This plate is the foot of a robot pedestal on a concrete floor up to 8 mm out of level; 1,000 are needed a year. Measured from its centre, a 220 mm square steel tube with 22 mm corner radii is welded on all round, four M10 anchors rise from the floor at ±120 mm in both directions, each with a 34 mm washer and about 6 kN of clamp load, and four M16 levelling bolts stand on packing plates at ±150 mm. The tube's other end is shut by a plate in the same welding job; robot and pedestal weigh 81 kg, hard braking adds a 300 N m tilting moment, and the foot must stay within 400 x 400 mm.

The clamp load sets the thickness. Each anchor pulls down 42 mm from the levelling bolt that pushes up, so 6 kN makes 254 N m. At the section through the anchor hole, 129 mm of steel 15 mm thick takes that at about 53 MPa, which S235 bears easily. The same 15 mm gives the M16 threads nearly one diameter of engagement, so the bolts screw straight into the plate.

It is laser-cut from weldable S235, then tapped. At 344 mm square it leaves 22 mm from each bolt centre to the edge, and the corners are rounded to 12 mm. The anchor holes are 18 mm, which forgives 4 mm of drilling error in the concrete, and the washers cover them. With the anchor on its mark, the washer stays 6 mm clear of the tube's corner, which leaves room for the weld. An anchor that stands the full 4 mm off toward the tube leaves only 2 mm, and its washer would ride up on the weld; grind a flat 4 mm deep on that washer's edge, and keep it facing the tube while the nut is tightened. A 20 mm hole in the middle lets hot air out while the tube is welded.

CAD program (build123d, mm):

```python
"""Floor plate."""

from build123d import *

FLOOR_PLATE = 344
FLOOR_T = 15
FLOOR_R = 12
LEVEL_SQUARE, ANCHOR_SQUARE, ANCHOR_HOLE = 300, 240, 18
VENT_D = 20


def corners(width, height, at=(0, 0)):
    return [(at[0] + i * width / 2, at[1] + j * height / 2) for j in (-1, 1) for i in (-1, 1)]


FLIP = Rot(180, 0, 0)
CUT = Mode.SUBTRACT


def rod(d, z0, z1, at=Location(), mode=Mode.ADD, spots=((0, 0),)):
    with Locations(*(at * Pos(x, y, (z0 + z1) / 2) for x, y in spots)):
        Cylinder(d / 2, abs(z1 - z0), mode=mode)


def slab(size, z0, z1, at=Location(), radius=0, taper=0, mode=Mode.ADD):
    """A rectangle with rounded corners, drawn from z0 to z1."""
    with BuildSketch(Plane(at * Pos(0, 0, z0) * (FLIP if z1 < z0 else Location()))) as plan:
        RectangleRounded(*size, radius) if radius else Rectangle(*size)
    extrude(plan.sketch, abs(z1 - z0), taper=taper, mode=mode)


with BuildPart() as plate:
    slab((FLOOR_PLATE, FLOOR_PLATE), 0, FLOOR_T, radius=FLOOR_R)
    rod(16, 0, FLOOR_T, mode=CUT, spots=corners(LEVEL_SQUARE, LEVEL_SQUARE))
    rod(ANCHOR_HOLE, 0, FLOOR_T, mode=CUT, spots=corners(ANCHOR_SQUARE, ANCHOR_SQUARE))
    rod(VENT_D, 0, FLOOR_T, mode=CUT)

result = plate.part
```
